The small oil tank in a model dumper is filled through one hole in its top, under the tipping bed. This part closes the hole and lets the tank breathe.

- Hole, from the tank's top face down: a seat 4.6 mm wide and 1.3 deep, then an M4 thread to 5.5 deep.
- An O-ring of 3 x 1 mm goes in the seat.
- The lowered bed leaves 4.7 mm above the tank.
- As the cylinder moves, the oil level changes by 0.28 ml in about 4 seconds; the tank must not build up pressure or vacuum.
- Damp sand trickles down from above and must stay out.
- Mechanics open it with a small spanner, bed raised.
- Yearly need: 300.

The plug is turned from brass C360 in one piece. The M4 thread starts 1.3 mm below the head; above it a 3 mm neck carries the O-ring. In the 4.6 mm seat the ring has 0.8 mm for its 1 mm cord, a squeeze of a fifth, and it seals on the wall however hard the plug is tightened.

The head is 6.5 mm across and 2.5 mm high, which leaves 2.2 mm under the bed. Two flats 5.5 mm apart take the spanner.

For the air, a 1 mm hole runs up the middle and ends inside the head, where a 0.8 mm hole leads out through one flat. With its mouth on the side, falling sand doesn't drop in. The flow is about 70 mm³/s, so the air passes the 0.5 mm² mouth at 0.14 m/s, with no pressure to speak of.

CAD program (CadQuery, mm):

```python
"""Filler plug."""

from math import radians, tan
import cadquery as cq

DRILL_POINT = 118
FILLER_DEPTH = 5.5
FILLER_VENT = 1
VENT_MOUTH_D, VENT_MOUTH_Z = 0.8, 1.1
GROOVE_W = 1.3
FILLER_PLUG = [(1.55, -FILLER_DEPTH), (2, 0.45 - FILLER_DEPTH), (2, -GROOVE_W), (1.5, -GROOVE_W), (1.5, 0), (3.25, 0), (3.25, 2.2), (2.95, 2.5)]


def turn(section):
    """Revolves a half section of (radius, z) about Z."""
    points = [(0, section[0][1])] + section + [(0, section[-1][1])]
    return cq.Workplane("XZ").polyline(points).close().revolve(360, (0, 0, 0), (0, 1, 0))


FILLER_FLATS = 5.5

vent_top = VENT_MOUTH_Z + 0.5
vent_tip = vent_top + FILLER_VENT / 2 / tan(radians(DRILL_POINT / 2))
vent = (
    cq.Workplane("XZ")
    .polyline([(0, -FILLER_DEPTH), (FILLER_VENT / 2, -FILLER_DEPTH), (FILLER_VENT / 2, vent_top), (0, vent_tip)])
    .close()
    .revolve(360, (0, 0, 0), (0, 1, 0))
)

# the vent opens sideways, away from falling sand
vent_mouth = cq.Workplane("YZ", origin=(0, 0, VENT_MOUTH_Z)).circle(VENT_MOUTH_D / 2).extrude(FILLER_FLATS)

spanner_flats = cq.Workplane("XY").rect(FILLER_FLATS, 2 * FILLER_FLATS).extrude(2 * FILLER_DEPTH, both=True)

plug = turn(FILLER_PLUG).cut(vent).cut(vent_mouth).intersect(spanner_flats)

result = plug
```
